- The ground runner under one leg of an 11 kg multirotor.
- Datum: its middle, under the leg.
- An M3 bolt crosses it at the middle.
- Two ferrules with 10.2 mm bores hold it from 82 to 124 mm on each side; they are bonded on.
- The ferrules are also bonded into the ends of a carbon sleeve round the skid, 16 mm outside, 1 mm in the wall and 184 mm long. The leg's T-joint grips this sleeve at its middle, and the sleeve takes most of the bending between the ferrules.
- A rubber bumper with a 9.2 mm socket, 30 mm deep, is pushed on each end. It touches the ground 12 mm in from the skid's end and reaches 6 mm beyond it.
- The ground contact must be at least 190 mm fore and aft of the middle.
- The packed length with bumpers must stay under 550 mm.
- Load: 162 N on landing, normally on both bumpers, at worst on one.
- Grass, stones, dew. 800 a year.

Ferrules and bumpers fix the outside at 10 mm; wall and length are free. At 460 mm the bumpers touch 218 mm from the middle, and the whole is 472 mm long.

The worst section is at the ferrule's end, 94 mm from the contact. A 1 mm wall has a section modulus of 58 mm³: 81 × 94 / 58 = 131 MPa with both bumpers down, and 263 MPa on one. The stock is listed as phenolic laminate, but these stresses need the carbon-epoxy grade to be ordered, at 600 MPa. A solid rod would be stronger, but the tube keeps 59% of its strength at 36% of its mass.

Roll-wrapped tube is simply sawn to length and drilled 3.2 mm through the middle for the bolt. That hole lies between the ferrules, away from the highest bending.

The model, in FreeCAD:

```python
"""Skid, along Z from one end; the brief's datum, its middle, lies at Z = 230."""

import FreeCAD as App
import Part
from FreeCAD import Vector

TUBE_WALL = 1
TEE_HOLE = 3.2
SKID_D = 10
SKID_L = 460


def tube(d, length, wall=TUBE_WALL):
    outer = Part.makeCylinder(d / 2, length)
    inner = Part.makeCylinder(d / 2 - wall, length)
    return outer.cut(inner)


d = SKID_D
length = SKID_L

# The tee hole runs along Y through both walls, with 1 mm to spare at each end
hole = Part.makeCylinder(
    TEE_HOLE / 2, d + 2, Vector(0, -d / 2 - 1, length / 2), Vector(0, 1, 0)
)

result = tube(d, length).cut(hole)
Part.show(result)
```
